Inside this part, air at about 0.4 mbar becomes a plasma that cleans electron microscopes. A coil around it supplies 20 W at 13.56 MHz.

- It sits between two steel sockets of 30.4 mm bore, whose floors are 49 mm apart. The front socket is 8 mm deep, the rear one 11.5 mm.
- Each socket has an FKM O-ring 30 × 2.5 in a 33.9 mm groove, 2.5 to 5.8 mm from the floor. Only these rings may carry the part.
- A metal liner 25 mm in diameter reaches 8.5 mm in from each floor.
- The coil's bore is 31.9 mm. Yearly, the part is drawn forward through it.
- A sensor outside must see the glow.
- The outside is at 1 bar. The wall may reach about 265 °C, an estimate still to be tested.
- No metal may get into the gas.
- We need 300 a year.

Quartz lets both the RF field and the light through, sheds no metal, and expands so little that sudden heating does not crack it.

I start from drawn tube, 31 mm outside and 26 mm inside. It leaves 0.45 mm to the coil and 0.5 mm round the liners. At 48 mm long it has 0.5 mm of play at each end, so the sockets never squeeze the glass.

Both ends are ground to 30 mm to enter the sockets, and polished for the O-rings. The ground length is 12.5 mm, because the deeper socket can swallow 11.5 mm. Equal ends fit either way round.

The first 2 mm taper down to 28.6 mm. In the groove an O-ring has a bore of 28.9 mm, so the rim slips under it without cutting.

The wall under the seals is 2 mm. Air pressure puts 0.1 MPa × 15 / 2 = 0.75 MPa on it, little for quartz.

CAD program (build123d, mm):

```python
"""Plasma tube."""

from build123d import *

TUBE_STOCK, TUBE_BORE = 31, 26  # drawn quartz
TUBE_L = 48
TUBE_D, TUBE_GROUND = 30, 12.5  # both ends are ground to within 0.05, and polished
TUBE_LEAD, TUBE_LEAD_L = 0.7, 2  # lead-in at 19.3 degrees for the O-rings
TUBE_END = [(TUBE_D / 2 - TUBE_LEAD, 0), (TUBE_D / 2, TUBE_LEAD_L), (TUBE_D / 2, TUBE_GROUND), (TUBE_STOCK / 2, TUBE_GROUND + TUBE_STOCK - TUBE_D)]


def half_section(*points):
    """The outline of a turned piece: corners (r, z), or (r, z, radius) where they are rounded."""
    with BuildSketch(Plane.XZ) as section:
        with BuildLine():
            Polyline(*[point[:2] for point in points], close=True)
        make_face()
        for r, z, *radius in points:
            if any(radius):
                fillet(section.vertices().sort_by_distance((r, z))[0], *radius)
    return section.sketch


end = [(TUBE_BORE / 2, 0), *TUBE_END]
with BuildPart() as tube:
    revolve(half_section(*end, *[(r, TUBE_L - z) for r, z in reversed(end)]), Axis.Z)

result = tube.part
```
